A hydraulic cylinder raises the crawler's digging head, and each of its ends hangs on a pin. Two pins per crawler makes 80 a year.

Each pin crosses two welded lugs, 10 mm thick, with inner faces 26 mm apart and outer faces 46 mm apart. Their holes are reamed in line to 20 mm. The cylinder's eye between them is 25 mm wide with a 20.2 mm bore. The cylinder pushes with up to 20 kN and swings slowly, through about 2° in the crawler's lugs and 44° in the head's.

A fitter must be able to draw the pin on site, working from one side and securing it from the other with our standard keeper: a 36 mm disc, 4 mm thick, with an M10 × 20 screw. The joint is under water and in grit.

The holes fix the diameter near 20 mm; I take 19.92 mm, so the pin slides in by hand and can be drawn again. A 28 mm head, 5 mm thick, stops it on one side. The shank is 46.5 mm long, half a millimetre more than the lugs, so the keeper clamps on the pin's end and doesn't squeeze the lugs. But the pin then turns freely, and a plain round head would give a spanner no hold, so it would spin with the keeper's screw. The head therefore has two milled flats, 24 mm apart; they leave 2 mm of head beyond the edge of the hole.

The M10 thread in that end is 20 mm deep, which hollows the pin at the nearer shear plane. There 10 kN acts on a ring of 233 mm², or 43 MPa. Bending is worse: 10 kN × 11.75 mm on the section at mid-length, still weakened by the tap drill, gives 157 MPa.

Stainless 420 bar, bought at 600 MPa yield, leaves ample margin and stands fresh water if the pin goes in greased; salt water would pit it. The pin is turned from it, parted off and faced, and then the flats are milled.

CAD program (FreeCAD, mm):

```python
"""Cylinder pin."""

import FreeCAD as App
import Part
from FreeCAD import Vector

PITCH = {3: 0.5, 4: 0.7, 5: 0.8, 6: 1, 8: 1.25, 10: 1.5, 12: 1.75, 14: 2, 16: 2}
LUG_X = 13
LUG_T = 10


def chamfered(profile):
    """(diameter, z) or (diameter, z, chamfer) corners as plain points in the YZ plane."""
    spots, points = [Vector(0, p[0] / 2, p[1]) for p in profile], []
    for k, (p, here) in enumerate(zip(profile, spots)):
        if len(p) < 3:
            points.append(here)
            continue
        for other in (spots[k - 1], spots[(k + 1) % len(spots)]):
            points.append(here + (other - here).normalize() * p[2])
    return points


def half_section(profile):
    """The face that is revolved about z for a round piece."""
    points = chamfered(profile)
    return Part.Face(Part.makePolygon(points + points[:1]))


def blind_thread(d, depth):
    """(diameter, depth) down a tapped hole: thread, tap drill and drill point."""
    core = round(d - PITCH[d], 1)
    floor = depth + 3 * PITCH[d]
    return [(d, 0), (d, depth), (core, depth), (core, floor), (0, floor + 0.3 * core)]


def tapped_end(d, depth, z, way):
    """The profile's corners for a tapped hole in the end face at z, from the mouth inward."""
    return [(across, z + way * deep) for across, deep in blind_thread(d, depth)]


def turned(profile):
    return half_section(profile).revolve(Vector(0, 0, 0), Vector(0, 0, 1), 360)


RAM_PIN = 20  # pin diameter
RAM_PIN_FLATS = 24  # across the head's two flats, for a spanner
PIN_GRIP = 2 * (LUG_X + LUG_T) + 0.5
RAM_PIN_PROFILE = [*tapped_end(10, 20, -PIN_GRIP, 1)[::-1], (RAM_PIN - 0.08, -PIN_GRIP, 1), (RAM_PIN - 0.08, 0), (28, 0), (28, 5, 1), (0, 5)]


def make_ram_pin():
    pin = turned(RAM_PIN_PROFILE)
    flats = Part.makeBox(2 * RAM_PIN, RAM_PIN_FLATS, 3 * PIN_GRIP, Vector(-RAM_PIN, -RAM_PIN_FLATS / 2, -1.5 * PIN_GRIP))
    return pin.common(flats)  # the flats hold the pin while the keeper's screw is turned


result = make_ram_pin()
Part.show(result)
```
